- Closes a spring case, takes the springs' thrust and holds the guide of their pull rod. Datum: the case's front face, outward positive.
- Case: a 374 mm mouth 8 mm deep, and eight M12 threads on a 412 mm circle, in pairs 9 degrees either side of the diagonals.
- Outer spring: 336 mm outside, 29 mm wire, ends at −6.
- Inner spring: 270 mm outside, 24 mm wire, ends at −18. Both must be centred.
- Guide: a tube 70.06 mm outside over 68 mm, pressed in from the front; the underside of its 88 mm flange lies at −22.
- With the rod fully in, its end piece, 68 × 54 mm, comes to +5.
- Thrust up to 31 kN, outward, every cycle.
- Oil mist outside.
- 400 a year.

Both springs, the guide and the case have to share one axis, so one casting carries all four seats. Ductile iron stands the repeated thrust, and a sand casting gives the deep boss and the dish with little to cut away.

The inner side is turned in steps: 373.92 mm for the case mouth, 276 mm inside the outer spring and 220 mm inside the inner one. Each spring has about 1 mm of play on its radius.

The boss reaches 90 mm inward, so its 70 mm bore grips the guide over its full 68 mm. On the outside a dish about 140 mm wide sinks to −20. Without it, the rod's end piece would strike the 28 mm plate.

The outline is a 404 mm square with 130 mm corners, which puts the metal where the paired screws are. At 31 kN each screw carries 3.9 kN, and the plate sees about 12 MPa beside the springs.

CAD program (build123d, mm):

```python
"""Front plate."""

import math
from functools import cache
from typing import NamedTuple
from build123d import *

class Drilled(NamedTuple):
    """A hole along -z of its place; tap and thread are the size and depth of its thread."""
    place: Location
    d: float
    depth: float
    tap: float = 0
    thread: float = 0
    flat: bool = False
    ream: bool = False


class Bolts(NamedTuple):
    """Cap screws across a joint face, whose z points to the heads; sunk is the depth of the counterbores."""
    face: Location
    spots: list
    size: int
    length: int
    grip: float
    sunk: float = 0

    def at(self, height, frame=Location()):
        return [frame.inverse() * self.face * Pos(x, y, height) for x, y in self.spots]

    def clear(self, frame):
        _, hole, head, _ = METRIC[self.size]
        bores = [Drilled(p, head + 2, self.sunk, flat=True) for p in self.at(self.grip + self.sunk, frame) if self.sunk]
        return bores + [Drilled(p, hole, self.grip + 1) for p in self.at(self.grip, frame)]

    def tapped(self, frame):
        return [tapped(p, self.size, self.length - self.grip) for p in self.at(0, frame)]

    def tapped_through(self, frame, wall):
        return [tapped(p, self.size, wall) for p in self.at(0, frame)]


class Seat(NamedTuple):
    """A round face or bore machined in a casting: all that lies within d and up to height over its place.
    A bore that takes a part has a lead-in of 30 degrees at its mouth, so high over its floor."""
    place: Location
    d: float
    height: float
    mouth: float = 0

    @property
    def lead_in(self):
        """Its line of (diameter, z), from the mouth down."""
        wide = 1 if self.d > 200 else 0.5
        return [(self.d + 2 * wide, 0), (self.d, -wide * math.sqrt(3))]


def polar(radius, angle):
    return radius * math.cos(math.radians(angle)), radius * math.sin(math.radians(angle))


def circle(d, count, first=0):
    return [polar(d / 2, first + 360 * k / count) for k in range(count)]


def tapped(place, size, engaged):
    pitch = METRIC[size][0]
    return Drilled(place, size - pitch, engaged + 5 * pitch, size, engaged + 2 * pitch)


METRIC = {3: (0.5, 3.4, 5.5, 2.5), 5: (0.8, 5.5, 8.5, 4), 6: (1, 6.6, 10, 5), 8: (1.25, 9, 13, 6), 10: (1.5, 11, 16, 8),
          12: (1.75, 13.5, 18, 10), 16: (2, 17.5, 24, 14), 20: (2.5, 22, 30, 17)}  # ISO 4762: pitch, clearance hole, head, key
DRAFT, STOCK = 1.5, 4  # on castings
SLIP = 0.04
RISER_H = 500
SHOULDER_X = 720
SHOULDER_Z = 570
ARM_LEAN = 30
BASE = Pos(0, 0, RISER_H)  # the robot faces -x
ARM = BASE * Pos(-SHOULDER_X, 0, SHOULDER_Z) * Rot(0, ARM_LEAN, 0)  # z along the lower arm
BALANCER_Y, TRUNNION_X, TRUNNION_Z = -275, 110, 660
CRANK_R, CRANK_ANGLE = 230, 34
PIN_X, PIN_Z = polar(CRANK_R, CRANK_ANGLE)
TRUNNIONS = (BASE * Pos(TRUNNION_X, BALANCER_Y, TRUNNION_Z)).position
ROD_LINE = (ARM * Pos(PIN_X, BALANCER_Y, PIN_Z)).position - TRUNNIONS
BALANCER = Plane(TRUNNIONS, x_dir=Vector(0, 1, 0).cross(ROD_LINE), z_dir=ROD_LINE).location
CASE_R = 200
CASE_FRONT = 500
CASE_MOUTH = 374
CASE_CORNER = 130
FRONT_PLATE_T = 28
FRONT_BOSS = [(0, -90), (60, -90, 6), (64, -42, 6), (113, -36, 3), (114, -21), (141, -21), (142, -10), (CASE_MOUTH / 2 + STOCK - 1, -10), (CASE_MOUTH / 2 + STOCK, 0), (0, 0)]
FRONT_RECESS = [(0, -100), (31, -100), (31, -20), (70, -20, 6), (76, 40), (0, 40)]
GUIDE_BORE = 70
OUTER_SPIGOT, INNER_SPIGOT, SPRING_STEP = 276, 220, 12  # they centre both springs, on seat and front plate
FRONT_PLATE_BOLTS = Bolts(BALANCER * Pos(0, 0, CASE_FRONT), circle(412, 4, 36) + circle(412, 4, 54), 12, 45, FRONT_PLATE_T - 3)
TOP = Plane.XY
SIDE = Plane.XZ
CUT = Mode.SUBTRACT


def outline(points, plane=TOP):
    """A sketch through corners (x, y) or (x, y, radius)."""
    corners = []
    for before, here, after in zip(points[-1:] + points, points, points[1:] + points[:1]):
        p = Vector(*here[:2])
        if len(here) == 2:
            corners.append([p])
            continue
        u, v = (Vector(*before[:2]) - p).normalized(), (Vector(*after[:2]) - p).normalized()
        half = math.acos(u.dot(v)) / 2
        leg = here[2] / math.tan(half)
        corners.append([p + u * leg, p + (u + v).normalized() * (here[2] / math.sin(half) - here[2]), p + v * leg])
    edges = []
    for corner, after in zip(corners, corners[1:] + corners[:1]):
        if len(corner) == 3:
            edges.append(Edge.make_three_point_arc(*corner))
        if (after[0] - corner[-1]).length > 1e-6:
            edges.append(Edge.make_line(corner[-1], after[0]))
    face = Face(Wire(edges))
    return plane * (face if face.normal_at().Z > 0 else -face)


def disc(d, x=0, y=0, plane=TOP):
    return plane * Pos(x, y) * Face(Wire.make_circle(d / 2))


def oblong(x0, x1, y0, y1, r=0):
    return [(x, y, r) if r else (x, y) for x, y in ((x0, y0), (x1, y0), (x1, y1), (x0, y1))]


def square(size, r=0):
    return oblong(-size / 2, size / 2, -size / 2, size / 2, r)


def spun(points, place=Location()):
    """A body of revolution about the z of a place, through (radius, z)."""
    return place * Solid.revolve(outline(points, SIDE), 360, Axis.Z)


def drafted(sketch, up, down=0, edge=0, taper=DRAFT):
    """A cast lump: the sketch lies on its parting, it tapers both ways, and its far edges are rounded."""
    axis = Axis(sketch.center(), sketch.normal_at())
    with BuildPart() as lump:
        for amount in (up, -down):
            if amount:
                extrude(sketch if amount > 0 else -sketch, abs(amount), taper=taper)
        if edge:
            ends = lump.faces().sort_by(axis)
            fillet([e for face, amount in ((ends[-1], up), (ends[0], down)) if amount for e in face.edges()], edge)
    return lump.part


def drill(holes):
    """Cuts holes: threads at their major diameter, blind ends with the drill's point."""
    tools = []
    for h in holes:
        r, point = h.d / 2, 0 if h.flat or h.ream else 0.3 * h.d
        mouth = [(h.tap / 2, 0), (h.tap / 2, -h.thread), (r, -h.thread)] if h.tap else [(r, 0)]
        tools.append(spun([(0, 0), *mouth, (r, -h.depth), (0, -h.depth - point)], h.place))
    add(tools, mode=CUT)


def machine(cuts):
    """Cuts the seats and flats of a casting."""
    for c in cuts:
        sketch = disc(c.d, plane=Plane(c.place)) if isinstance(c, Seat) else outline(oblong(-c.length / 2, c.length / 2, -c.width / 2, c.width / 2), Plane(c.place))
        extrude(sketch, c.height, mode=CUT)
        if isinstance(c, Seat) and c.mouth:
            (wide, _), (d, deep) = c.lead_in
            add(spun([(0, deep), (d / 2, deep), (wide / 2, 0), (0, 0)], c.place * Pos(0, 0, c.mouth)), mode=CUT)


FRONT_PLATE_CUTS = [Seat(Pos(0, 0, -22), 96, 4), Seat(Pos(0, 0, -91), GUIDE_BORE, 70, 69)]
FRONT_PLATE_STEPS = [(INNER_SPIGOT, -6 - SPRING_STEP), (OUTER_SPIGOT, -6), (CASE_MOUTH - 2 * SLIP, 0)]  # each spigot, and the face round it
FRONT_PLATE_RIM = oblong(194, 240, FRONT_PLATE_BOLTS.grip, FRONT_PLATE_T + 1)
FRONT_PLATE_HOLES = FRONT_PLATE_BOLTS.clear(FRONT_PLATE_BOLTS.face)


@cache
def front_plate_casting():
    with BuildPart() as casting:
        add(drafted(outline(square(2 * CASE_R + 4, CASE_CORNER), TOP.offset(-STOCK)), FRONT_PLATE_T + STOCK, edge=8))
        revolve(outline(FRONT_BOSS, SIDE), Axis.Z)
        revolve(outline(FRONT_RECESS, SIDE), Axis.Z, mode=CUT)
    return casting.part


@cache
def make_front_plate():
    with BuildPart() as plate:
        add(front_plate_casting())
        for ring in [oblong(d / 2, 240, -50, z) for d, z in FRONT_PLATE_STEPS] + [FRONT_PLATE_RIM]:
            revolve(outline(ring, SIDE), Axis.Z, mode=CUT)
        machine(FRONT_PLATE_CUTS)
        drill(FRONT_PLATE_HOLES)
    return plate.part


result = make_front_plate()
```
